When an SF6 breaker opens, its arc burns on a fixed pin with a tungsten-copper tip. This is the pin's shank. Distances run downward from the underside of the web that carries it.

- Web: 15 mm thick, hole 16.2 mm. Exhaust ports begin 24 mm from the axis. Above it come a 3 mm washer and an M16 nut, 15 high.
- Tip: 20 mm across and 50 long, with a spigot 11.9 x 12, brazed on. It must end at 167.
- Nozzle: with the breaker closed, its 21 mm throat surrounds the shank from 75 to 95, and its 62 mm mouth comes up to 10. It slides down 120 mm to open.
- Current: 40 kA, only for moments while the breaker opens or closes; other contacts carry it the rest of the time.

The nut is tightened from above, with the pin held from below. We make 900 a year.

The shank must carry 40 kA briefly and stay straight in a narrow nozzle. I turn it from CuCr1Zr, which conducts nearly like copper but is much harder.

It is 20 mm thick, like the tip, and leaves 0.5 mm all round in the throat. At 40 kA that makes 40 000/314 = 127 A/mm², acceptable only because it is brief.

- **Length:** 117 mm below the web, so that the 50 mm tip ends at 167.
- **Socket:** 12 mm across and 13 deep, with a small chamfer. The tip's spigot centres in it for brazing.
- **Collar:** a hexagon of 27 mm, 12 high. A spanner holds it while the nut is tightened, and its face passes the current to the web over about 420 mm², so the thread needn't. At 30 mm across its corners it clears the exhaust ports and the nozzle's mouth.
- **Stud:** M16, 37 mm long. Web, washer and nut take 33. The thread starts 2 mm inside the web, so the nut can always clamp.

CAD program (build123d, mm):

```python
"""Arcing pin. The shank; its collar bears under the seat's web at z = 0."""

import functools
import math
from typing import NamedTuple
from build123d import *

def polar(radius, angle, about=(0, 0)):
    return (about[0] + radius * math.cos(math.radians(angle)), about[1] + radius * math.sin(math.radians(angle)))


def heading(start, end):
    return math.degrees(math.atan2(end[1] - start[1], end[0] - start[0]))


def swung(point, angle, about=(0, 0)):
    return polar(math.dist(about, point), heading(about, point) + angle, about)


class Absorber(NamedTuple):
    """An oil shock absorber: its threaded body, its rod, and the button that reaches so far out of the body."""

    thread: float
    pitch: float
    length: float
    stroke: float
    rod: float
    button: float
    reach: float

    @property
    def threaded(self):
        return -3, round(0.4 * self.thread) - self.length


POLE_PITCH = 1700
SWING = 60
INNER_CRANK = 120
DRIVE_CRANK = 125
SHAFT_X, SHAFT_Z = INNER_CRANK * math.cos(math.radians(SWING / 2)), 1495
DRIVE_ANGLE = 160
SEAL_NOSE = 40
STUFFING_FLOOR = -5
DISC_SPRING_H = 3
THRUST_RING_H = 5
PACKING_H = 19
GLAND_SEAT = STUFFING_FLOOR + DISC_SPRING_H + THRUST_RING_H + PACKING_H
GLAND_THREAD = 52
GLAND_NOSE = 6
GLAND_LENGTH = SEAL_NOSE - GLAND_SEAT + 1
LINK_ROD_D = 30
LINK_ROD_START = 71
LINK_ROD_THREAD = 60
COUPLING_ROD, DRIVE_ROD = POLE_PITCH - 2 * LINK_ROD_START, 253
EYE_H = 315
ROD_H = 345
PISTON_H = 527
HEAD_H = 805
TUBE_H = 1025
PIN_TIP_H = 843
ROD_NECK = 36
ROD_STUD = 17
ROD_SOCKET = 31
ROD_LENGTH = HEAD_H + ROD_STUD - ROD_H
EYE_SEAT = ROD_H - EYE_H
EYE_THREAD = 27
EYE_STUD = 26
PISTON_SPIGOT = 14
PISTON_THREAD = 122
NOSE_LENGTH = 80
NOZZLE_SEAT = 23
NOZZLE_FOOT = 37
RING_THREAD = 94
RING_LENGTH = 18
TULIP_THREAD = 46
TULIP_FOOT = 20
ARC_PIN_D = 20
ARC_TIP_LENGTH = 50
ARC_SPIGOT = 12
ARC_FLATS = 27
ARC_COLLAR = 12
SEAT_WEB = 15
SHIELD_THREAD = 172
SEAT_THREAD_LENGTH = 18
DRIVE_Z = SHAFT_Z - DRIVE_ROD - 2 * LINK_ROD_START
MAIN_AT = (SHAFT_X, DRIVE_Z)
DECK_TOP = 900
DECK_T = 20
DECK_Z = DECK_TOP - DECK_T
BUTTON_THREAD = 22
BUTTON_STEM = 14
COIL_NOSE = 14
YOKE_T = 6
CORE_THREAD = 12
CORE_START = 6
CORE_SEAT = COIL_NOSE + YOKE_T
OUTPUT_PIN_AT = polar(DRIVE_CRANK, DRIVE_ANGLE, MAIN_AT)
OPENING_ROD = 545
OPENING_TUBE = 520
OPENING_X = -8
SPRING_PLATE_T = 20
SPRING_LUG = 45
OPENING_PIN_Z, OPENED_PIN_Z = (z - math.sqrt(OPENING_ROD**2 - (x - OPENING_X) ** 2) for x, z in (OUTPUT_PIN_AT, swung(OUTPUT_PIN_AT, SWING, MAIN_AT)))
BUFFER, DAMPER = Absorber(64, 2, 140, 50, 19, 48, 75), Absorber(45, 1.5, 95, 25, 12.7, 34, 44)  # they end the opening and the closing stroke
ABSORBER_BASE_T = 20
BUFFER_BASE_Z, OPEN_STOP_Z = DECK_Z - OPENING_TUBE, OPENED_PIN_Z - SPRING_LUG - SPRING_PLATE_T
STOP_COLLAR_H = OPEN_STOP_Z - BUFFER_BASE_Z
STUD_THREAD = 22
UP = (Align.CENTER, Align.CENTER, Align.MIN)
MIDDLE = ((0, 0),)


class Thread(NamedTuple):
    """A thread on a piece's z axis, from its tip or mouth to its end; one that ends at a shoulder has a relief."""

    male: bool
    d: float
    pitch: float
    start: float
    end: float
    relief: bool = True
    left: bool = False


THREADS = {
    "Seal housing": [Thread(False, GLAND_THREAD, 1.5, SEAL_NOSE, GLAND_SEAT + GLAND_NOSE / 2)],
    "Seal gland": [Thread(True, GLAND_THREAD, 1.5, GLAND_NOSE, GLAND_LENGTH)],
    "Lower support": [Thread(False, PISTON_THREAD, 1.5, PISTON_H, PISTON_H - PISTON_SPIGOT - 1)],
    "Piston": [Thread(True, PISTON_THREAD, 1.5, -PISTON_SPIGOT, 0)],
    "Rod eye": [Thread(True, EYE_THREAD, 2, EYE_SEAT + EYE_STUD, EYE_SEAT)],
    "Actuating rod": [Thread(False, EYE_THREAD, 2, 0, ROD_SOCKET), Thread(True, ROD_NECK, 2, ROD_LENGTH, ROD_LENGTH - ROD_STUD - 3, False)],
    "Moving contact": [Thread(False, RING_THREAD, 2, NOSE_LENGTH, NOZZLE_SEAT + NOZZLE_FOOT - 4)],
    "Nozzle ring": [Thread(True, RING_THREAD, 2, 0, RING_LENGTH, False)],
    "Arcing tulip": [Thread(False, ROD_NECK, 2, 0, TULIP_FOOT), Thread(True, TULIP_THREAD, 1.5, 0, TULIP_FOOT, False)],
    "Auxiliary nozzle": [Thread(False, TULIP_THREAD, 1.5, 0, TULIP_FOOT + 4)],
    "Contact seat": [Thread(True, SHIELD_THREAD, 2, 0, SEAT_THREAD_LENGTH)],
    "Contact shield": [Thread(False, SHIELD_THREAD, 2, SEAT_THREAD_LENGTH, -4)],
    "Buffer base": [Thread(False, BUFFER.thread, BUFFER.pitch, ABSORBER_BASE_T, 0)],
    "Damper base": [Thread(False, DAMPER.thread, DAMPER.pitch, ABSORBER_BASE_T, 0)],
    "Stop collar": [Thread(False, BUFFER.thread, BUFFER.pitch, 0, STOP_COLLAR_H, False)],
    **dict.fromkeys(("Pawl lifter", "Overtravel stop", "Latch spring post"), [Thread(True, 12, 1.75, -STUD_THREAD, 0)]),
    "Arcing pin": [Thread(True, 16, 2, SEAT_WEB + 22, SEAT_WEB - 2, False)],
    "Coil core": [Thread(True, CORE_THREAD, 1.75, CORE_START, CORE_SEAT)],
    "Button guide": [Thread(True, BUTTON_THREAD, 1.5, -BUTTON_STEM, 0)],
    **{name: [Thread(True, LINK_ROD_D, 2, 0, LINK_ROD_THREAD, False), Thread(True, LINK_ROD_D, 2, length, length - LINK_ROD_THREAD, False, left=True)]
       for name, length in (("Coupling rod", COUPLING_ROD), ("Drive rod", DRIVE_ROD))},
}


def outline(*corners, on=Plane.XY):
    """A closed sketch through corners (x, y), or (x, y, radius) where one is rounded."""
    spots, turns = [Vector(c[0], c[1]) for c in corners], []
    for k, corner in enumerate(corners):
        here = spots[k]
        if len(corner) == 2:
            turns.append([here])
            continue
        back, ahead = (spots[k - 1] - here).normalized(), (spots[(k + 1) % len(spots)] - here).normalized()
        half, radius = math.acos(back.dot(ahead)) / 2, corner[2]
        reach = radius / math.tan(half)
        turns.append([here + back * reach, here + (back + ahead).normalized() * (radius / math.sin(half) - radius), here + ahead * reach])
    return joined(turns, on)


def joined(turns, on=Plane.XY):
    """A closed sketch of points and three-point arcs, with straight lines between them."""
    with BuildSketch(on) as sketch:
        with BuildLine():
            for k, turn in enumerate(turns):
                if (Vector(turns[k - 1][-1]) - Vector(turn[0])).length > 1e-6:
                    Line(turns[k - 1][-1], turn[0])
                if len(turn) == 3:
                    ThreePointArc(*turn)
        make_face()
    return sketch.sketch


def half_section(*corners):
    """The outline (radius, z) of a piece that is round about z."""
    return outline(*corners, on=Plane.XZ)


def hexagon(flats, z=0):
    with BuildSketch(Plane.XY.offset(z)) as sketch:
        RegularPolygon(flats / 2, 6, major_radius=False)
    return sketch.sketch


def boss(diameter, start, end, at=MIDDLE, on=Plane.XY, mode=Mode.ADD):
    """Rounds on the piece that is being built, from start to end along the normal of a plane."""
    with Locations(*[on.location * Pos(x, y, min(start, end)) for x, y in at]):
        Cylinder(diameter / 2, abs(end - start), align=UP, mode=mode)


def bore(diameter, start, end, at=MIDDLE, on=Plane.XY):
    boss(diameter, start, end, at, on, Mode.SUBTRACT)


def groove(inside, outside, start, end, at=(0, 0), on=Plane.XY):
    with Locations(on.location * Pos(*at, min(start, end))):
        add(make_ring(inside, outside, abs(end - start)), mode=Mode.SUBTRACT)


def lead_in(diameter, face, length, step):
    """A cone at a shaft's end (step under 0) or at a bore's mouth; length runs along z from the face into the piece."""
    r = diameter / 2
    revolve(half_section((r + step, face), (r, face + length), (r, face)), Axis.Z, mode=Mode.SUBTRACT)


def thread_ends(piece):
    """The chamfer and the DIN 76 relief of each thread of a turned piece."""
    for male, d, pitch, start, end, relief, _ in THREADS[piece]:
        way, step = math.copysign(1, end - start), -0.7 * pitch if male else 0.25
        lead_in(d, start, way * abs(step), step)
        if relief:
            groove(*sorted((d, d + 2 * step)), end - way * 2 * pitch, end)


@functools.cache
def make_ring(inside, outside, length):
    """A washer, bush or spacer; also the room that a coil spring takes."""
    with BuildPart() as ring:
        boss(outside, 0, length)
        bore(inside, 0, length)
    return ring.part


def hexagon_seat(flats, corners, start, end):
    """A hexagon that is milled on a turned diameter."""
    with BuildPart() as seat:
        boss(corners, start, end)
        extrude(hexagon(flats, start), end - start, mode=Mode.INTERSECT)
    return seat.part


ARC_SHANK_LENGTH = TUBE_H - SEAT_WEB - PIN_TIP_H - ARC_TIP_LENGTH

with BuildPart() as pin:
    boss(ARC_PIN_D, -ARC_SHANK_LENGTH, 0)
    add(hexagon_seat(ARC_FLATS, 30, -ARC_COLLAR, 0))
    boss(16, 0, THREADS["Arcing pin"][0].start)
    thread_ends("Arcing pin")
    bore(ARC_SPIGOT, -ARC_SHANK_LENGTH, ARC_SPIGOT + 1 - ARC_SHANK_LENGTH)
    lead_in(ARC_SPIGOT, -ARC_SHANK_LENGTH, 0.5, 0.5)

result = pin.part
```
